The underside of a rolling robot foot needs a cover that keeps fingers and fluff out of the drive. Heights are from the floor, lengths from the wheel axle, widths from the foot's midline.

- The foot's shell splits at the midline. Its opening runs from 55.1 mm ahead of the axle to 14.1 mm behind it, 18.75 mm to each side, with its underside at height 2.2 at the midline, rising to about 2.8 at the opening's long edges.
- Beside the opening the shell forms a ledge up to about height 4.7. Ribs hang over it, down to height 6.4, at 33 mm ahead of and 1 mm behind the axle.
- Two 24 mm wheels on the axle reach 15.5 mm to each side. A roller of 14 mm diameter, 12 mm wide, has its axis 45 mm ahead, at height 7.
- Between the wheels stands the closed gearbox, 18 mm wide and down to height 2.3. At height 3.9 it runs from 9 mm ahead of the axle to 7 mm behind it.
- The cover goes in from below while only one shell half is there, either the left or the right. The other half then closes sideways.
- It must not touch the floor. It carries no drive load.
- 400,000 a year, two per robot.

No screw is needed, because the shell can trap the cover. Four tabs, 1.3 mm thick, reach 20.1 mm from the midline and lie between ledge and ribs, at heights 4.9 to 6.2.

The tabs are wider than the opening. So the sole goes in 1.5 mm off centre, where the tabs on the closed side just pass the edge, and is then slid home. The second shell half covers the other tabs. During that slide the wheels and roller may already stand in their windows, so the windows are 1.7 mm wider than these on each side. Both wheels share one window with the gearbox, which closes most of the gap between them. They are symmetrical, so one mould serves both feet. The price is a strip of only 1.4 mm beside the wheels. The rear tabs stand on it, so it bears a share of the cover's 2.7 g, which is acceptable. It is the weak spot, though: a pull of about 4 N on the plate's rear edge, 10 mm behind these tabs, brings its 1.4 x 1.5 mm section to the 40 MPa at which ABS yields. A child's finger can push as hard, so the plate as drawn does not surely keep fingers out. It must get a rim, 1.4 mm thick and up to the tabs' top at height 6.2, along both strips and the rear edge. That edge then bears about 18 N at its middle, and the rim still clears wheels, gearbox and ribs.

The plate is 69 x 37.2 mm and 1.5 mm thick, and its underside is 2.4 mm off the floor. That is 0.2 mm inside the shell at the midline, but about 0.4 mm proud of it along the long edges. It is injection moulded in ABS. The tabs lie outside the plate's edge, so the core reaches their undersides without a slide.

The model, in CadQuery:

```python
"""Sole. Drawn with z up from the floor, x to the rear from 18 mm ahead of the wheel axle, and y across from the midline."""

import cadquery as cq

ROLLER = (-27, 7)
ROLLER_W = 12
SOLE_FRONT, SOLE_REAR, SOLE_W = -37, 32, 18.6
SOLE_LOW, SOLE_T, SOLE_TAB_Y, SOLE_TAB_T, SOLE_TAB_W = 2.4, 1.5, 4.9, 1.3, 20.1
SOLE_SHIFT = SOLE_TAB_W - SOLE_W  # it goes in from below, this far aside, and is then slid home
SOLE_TABS = (-15, 19)
WHEEL_D = 24
WHEEL_OUT = 15.5
AXLE = (18, WHEEL_D / 2)

top, tab_top, room = SOLE_LOW + SOLE_T, SOLE_TAB_Y + SOLE_TAB_T, SOLE_SHIFT + 0.2

sole = (
    cq.Workplane("XY", origin=((SOLE_FRONT + SOLE_REAR) / 2, 0, SOLE_LOW))
    .rect(SOLE_REAR - SOLE_FRONT, 2 * SOLE_W)
    .extrude(SOLE_T)
    .edges("|Z")
    .fillet(3)
)

post_y = SOLE_W - SOLE_TAB_T / 2
hook_y = (SOLE_W - SOLE_TAB_T + SOLE_TAB_W) / 2
posts = (
    cq.Workplane("XY", origin=(0, 0, top - 0.5))
    .pushPoints([(x, way * post_y) for x in SOLE_TABS for way in (1, -1)])
    .rect(6, SOLE_TAB_T)
    .extrude(SOLE_TAB_Y + 0.5 - (top - 0.5))
)
hooks = (
    cq.Workplane("XY", origin=(0, 0, SOLE_TAB_Y))
    .pushPoints([(x, way * hook_y) for x in SOLE_TABS for way in (1, -1)])
    .rect(6, SOLE_TAB_T + SOLE_SHIFT)
    .extrude(tab_top - SOLE_TAB_Y)
)

roller_window = (
    cq.Workplane("XY", origin=(ROLLER[0], 0, 0))
    .rect(14, ROLLER_W + 2 * room)
    .extrude(5)
    .edges("|Z")
    .fillet(1)
)
wheel_window = (
    cq.Workplane("XY", origin=(AXLE[0] - 0.25, 0, 0))
    .rect(21.5, 2 * (WHEEL_OUT + room))
    .extrude(5)
    .edges("|Z")
    .fillet(1)
)

result = sole.union(posts).union(hooks).cut(roller_window).cut(wheel_window)
```
